- Keeps dust and damp out of a small circular receptacle during shipping and storage. Pulled off by hand and thrown away.
- Receptacle barrel: 15.5 mm diameter, its mouth 11 mm above the underside of the mounting flange, which is 2.2 mm thick.
- Four screw heads on the flange come within 9.17 mm of the barrel's axis and reach 4.3 mm above the same underside.
- It must stay on through transport without any tool or tie.
- Two per motor, 40,000 a year.

The cap has to stretch over the barrel, grip it and come off by hand, which suits soft LDPE. It costs little to mould, and it can be pulled off the core.

The bore is 0.15 mm a side smaller than the barrel at the floor and about 0.08 mm at the mouth. It therefore starts easily and tightens as it goes on. The skirt is 7.5 mm deep, so its end is 3.5 mm above the flange's underside, beside the screw heads. This limits the wall: at about 1.2 mm the skirt's outer radius is 8.85 mm as moulded, and once stretched over the barrel it still clears the heads by about 0.2 mm.

At the top, well above the screws, a rim widens to 20 mm. It stands out about 1 mm all round for the fingers. The mould parts at this rim, and the gate is there too.

The part in CadQuery (millimetres):

```python
"""Signal cap."""

import cadquery as cq

SIGNAL_BARREL = 15.5
SIGNAL_CAP = (20, 7.5, 1.2, 0.15)
CAP_TOP = 1.2
CAP_RIM_Z = -0.4


def cap(barrel, rim, skirt, wall, grip):
    """Pushed over a receptacle's barrel; its floor lies at z = 0."""
    r = barrel / 2
    return (
        cq.Workplane("XZ")
        .polyline([(0, 0), (r - grip, 0), (r + 0.01 * skirt - grip, -skirt), (r + wall - 0.1, -skirt), (r + wall + 0.1, -1.6),
                   (rim / 2, CAP_RIM_Z), (rim / 2 - 0.05, CAP_TOP), (0, CAP_TOP)])
        .close()
        .revolve(360, (0, 0, 0), (0, 1, 0))
        .faces(">Z")
        .edges()
        .fillet(0.6)
    )


result = cap(SIGNAL_BARREL, *SIGNAL_CAP)
```
